To climb slopes by its water jet, a pool cleaner must weigh less under water, so a buoyant body on each side of its pump has to lift at least 3 N; 40,000 a year. With the pool floor under the robot's centre as datum, the room on each side runs from 57 to 112 mm sideways, 96 mm to either end (93 mm above z 153.5), and from z 108, where two 17 mm supports hold the body up, to z 154 under the hood. Two posts of the hood pass through it 58 mm either side of the middle, 86 mm out, growing from 8 mm at the foot to 11.3 mm at the top. It mustn't soak up chlorinated water or shrink at a depth of 2 m.

Lift is volume here: 3 N needs 306 cm³ plus the body's own weight. I fill most of the room with a block about 190 × 45 × 46 mm. Less its rounded corners and holes that is some 375 cm³, or 3.7 N before its own small weight.

Closed-cell polypropylene foam, shaped in a closed mould, needs no watertight shell. A hollow blown body could leak through one pinhole and lose all its lift.

The height of 46 mm matches the gap between supports and hood, so the block can't rattle. Two through holes slip over the posts and locate it, with no fasteners of its own. They widen from 11 mm below to 12.6 mm above, as the posts do. The sides lean by 1.5° to leave the mould, and the upper edges are rounded by 5 mm, which brings the ends in to 91 mm at z 153.5, clear of the hood.

CAD program (build123d, mm):

```python
"""Float. Closed-cell polypropylene foam.
The origin is the middle of its underside, 86 to the side of the robot's centre and 108 above the pool floor."""

from math import radians, tan
from build123d import *

DRAFT = 0.7
SIDES = (1, -1)
POSTS = [(x, y) for x in (58, -58) for y in (86, -86)]
FLOAT = (190, 46, 46)


def post(at, d, z0, z1, draft=DRAFT):
    """A boss or core pin along Z: d across at z1, wider by its draft at z0."""
    length = abs(z1 - z0)
    plane = Plane((at[0], at[1], z0), z_dir=(0, 0, 1 if z1 > z0 else -1))
    return Solid.make_cone(d / 2 + length * tan(radians(draft)), d / 2, length, plane) if draft else Solid.make_cylinder(d / 2, length, plane)


def block(at, size, z0, z1, corner=0.0, draft=DRAFT):
    """A drafted block along Z: size at z1, wider at z0."""
    grow = abs(z1 - z0) * tan(radians(draft))
    with BuildPart() as part:
        for z, g in ((z0, grow), (z1, 0)):
            with BuildSketch(Plane((at[0], at[1], z))):
                if corner:
                    RectangleRounded(size[0] + 2 * g, size[1] + 2 * g, corner + g)
                else:
                    Rectangle(size[0] + 2 * g, size[1] + 2 * g)
        loft(ruled=True)
    return part.solid()


with BuildPart() as foam:
    add(block((0, 0), (FLOAT[0] - 2, FLOAT[1] - 2), 0, FLOAT[2], 10, 1.5))
    fillet(foam.edges().group_by(Axis.Z)[-1], 5)
    add([post((s * POSTS[0][0], 0), 11, FLOAT[2], 0, 1) for s in SIDES], mode=Mode.SUBTRACT)

result = foam.part
```
